I need the backbone of a toy duck's wing, 100,000 a year. It joins four flat strips, each 3 mm thick with 4.2 mm holes at 7 mm pitch. Datum: the wing pin's axis, x outward, y to the tail. Two short strips lie against the planes y = ±5, with holes at x = 0 to 28. A 4.1 mm pin passes through both at x = 0, and another piece needs the rear strip's hole at x = 28.

At x = 48.5 the wing sweeps back by 45°. Two long strips lie 5 mm either side of that swept line. Measured from the bend, the front one's holes run from 7 to 77 and the rear one's from 14 to 84.

Children push the strips on and pull them off by hand. It must also work as a block of the kit: 6 mm thick, pegs 2.9 mm long, 4.2 mm holes. The duck gets lifted by the wingtip: 3 N at x = 112. We mould in two halves, without side cores.

The strips fix a bent bar 10 mm wide, so I make it a 135° block with pegs on both edges. ABS suits hand-fitted pegs, and parting the mould through their middle plane frees all twelve without side cores.

The pegs are staggered, every 14 mm on each edge. On the rear edge of the inner arm they stand at 7 and 21, which leaves the hole at 28 free. The bar starts at x = 2.5, so it clears the wing pin by 0.45 mm.

A solid 6 mm bar would sink and cool slowly. I use 1.5 mm rims, a 1.4 mm middle web and a ring round each of the 14 holes. The bar stands alone from x = 33, where the short strips end. The moment there is 3 × 79 = 237 N·mm. Counting only the rims and web, that gives about 13 MPa in bending. The load also twists the bar: x = 112 is the front long strip's outer corner, which the sweep puts at y = 52, so the torque is 3 × 52 = 156 N·mm. On the same rims and web that is about 12 MPa in shear. Together they come to about 24 MPa, still within the 40 MPa or so at which ABS yields.

CAD program (CadQuery, mm):

```python
"""Spar. The 135 degree block: x runs outward from the wing pin."""

from math import asin, cos, radians, sin, tan
import cadquery as cq

PITCH = 7
HOLE = 4.2
MARGIN = 5  # last hole to the edge
THICK = 6
RIM = 1.5
WEB = 1.4
RING = 7.2
CORNER = 0.4
PEG_PLAY = 0.1  # a peg's core clears its hole
PEG = HOLE - PEG_PLAY
PEG_FLATS = 3.4
PEG_GRIP = 0.02  # interference over a peg's four lands, to which each mould is tuned: about 10 N in and out
LAND = (0.4, 1.2, 0.6)  # wide, long, its ramp
PEG_LENGTH = 2.9
PEG_POCKET = (1.2, 1.7)  # cored from both faces
PEG_WEB = 1
PEG_RAMP = 0.8
LEAD_IN = 0.3
DRAFT = 1
SPAR_INNER = 6  # holes in each arm
SPAR_OUTER = 7
SPAR_ROOT = 2.5  # from the wing pin to the spar's end
SPAR_BEND = 48.5  # from the wing pin
SWEEP = 45


def lean(height, angle=DRAFT):
    return height * tan(radians(angle))


def peg_core(length):
    """A shank along +z that clears the hole, with a ramp at its tip."""
    r = PEG / 2
    return (
        cq.Workplane("XZ")
        .polyline([(0, 0), (r, 0), (r, length - PEG_RAMP), (r - LEAD_IN, length), (0, length)])
        .close()
        .revolve(360, (0, 0, 0), (0, 1, 0))
    )


def peg_lands(length):
    """Four narrow lands along +z, which alone touch the hole; they end in a ramp."""
    crest, (wide, _, ramp) = (HOLE + PEG_GRIP) / 2, LAND
    across = 2 * crest * cos(asin(PEG_FLATS / 2 / crest) - wide / crest)
    return (
        cq.Workplane("XZ")
        .polyline([(0, 0), (crest, 0), (crest, length), (crest - PEG_PLAY, length + ramp), (0, length + ramp)])
        .close()
        .revolve(360, (0, 0, 0), (0, 1, 0))
        .intersect(cq.Workplane("XY").box(PEG_FLATS, across, length + ramp, centered=(True, True, False)))
    )


def edge_peg():
    """A peg along +x from an edge at the origin, with a flat and a pocket in each face."""
    peg = (
        peg_core(PEG_LENGTH + CORNER)
        .union(peg_lands(LAND[1] + CORNER))
        .rotate((0, 0, 0), (0, 1, 0), 90)
        .translate((-CORNER, 0, 0))
        .intersect(cq.Workplane("XY").box(4 * PEG_LENGTH, 2 * PEG, PEG_FLATS))
    )
    for way in (1, -1):
        pocket = cq.Workplane("XY").box(*PEG_POCKET, PEG)
        peg = peg.cut(pocket.translate((CORNER + PEG_POCKET[0] / 2, 0, way * (PEG_WEB + PEG) / 2)))
    return peg


def ring(across, height):
    """A boss through the middle plane, drafted to both faces."""
    r, h = across / 2, height / 2
    return (
        cq.Workplane("XZ")
        .polyline([(0, -h), (r - lean(h), -h), (r, 0), (r - lean(h), h), (0, h)])
        .close()
        .revolve(360, (0, 0, 0), (0, 1, 0))
    )


def block(outline, holes, pegs):
    """A block, parted at z = 0: rim, middle web, ringed holes, and edge pegs given as (x, y, direction)."""
    piece = cq.Workplane("XY").polyline(outline).close().extrude(THICK / 2, both=True, taper=DRAFT)
    for way in (1, -1):
        pocket = (
            cq.Workplane("XY", origin=(0, 0, way * WEB / 2))
            .polyline(outline)
            .close()
            .offset2D(-RIM, "intersection")
            .extrude(way * (THICK - WEB) / 2)
        )
        piece = piece.cut(pocket)
    boss = ring(RING, THICK)
    for x, y in holes:
        piece = piece.union(boss.translate((x, y, 0)))
    piece = piece.cut(cq.Workplane("XY").pushPoints(holes).circle(HOLE / 2).extrude(THICK, both=True))
    peg = edge_peg()
    for x, y, way in pegs:
        piece = piece.union(peg.rotate((0, 0, 0), (0, 0, 1), way).translate((x, y, 0)))
    return piece


def on_outer_arm(along, across):
    """A point of the spar's swept arm, from its bend; across is positive toward the tail."""
    c, s = cos(radians(SWEEP)), sin(radians(SWEEP))
    return SPAR_BEND + along * c - across * s, along * s + across * c


mitre, end = MARGIN * tan(radians(SWEEP / 2)), SPAR_OUTER * PITCH + MARGIN
outline = [(SPAR_ROOT, -MARGIN), (SPAR_BEND + mitre, -MARGIN), on_outer_arm(end, -MARGIN),
           on_outer_arm(end, MARGIN), (SPAR_BEND - mitre, MARGIN), (SPAR_ROOT, MARGIN)]
inner = [k * PITCH for k in range(1, SPAR_INNER + 1)]
outer = [k * PITCH for k in range(1, SPAR_OUTER + 1)]
holes = [(x, 0) for x in inner] + [(SPAR_BEND, 0)] + [on_outer_arm(a, 0) for a in outer]
pegs = [(x, -MARGIN, -90) for x in inner[1::2]] + [(x, MARGIN, 90) for x in inner[:4:2]]
pegs += [(*on_outer_arm(a, -MARGIN), SWEEP - 90) for a in outer[::2]]
pegs += [(*on_outer_arm(a, MARGIN), SWEEP + 90) for a in outer[1::2]]

result = block(outline, holes, pegs)
```
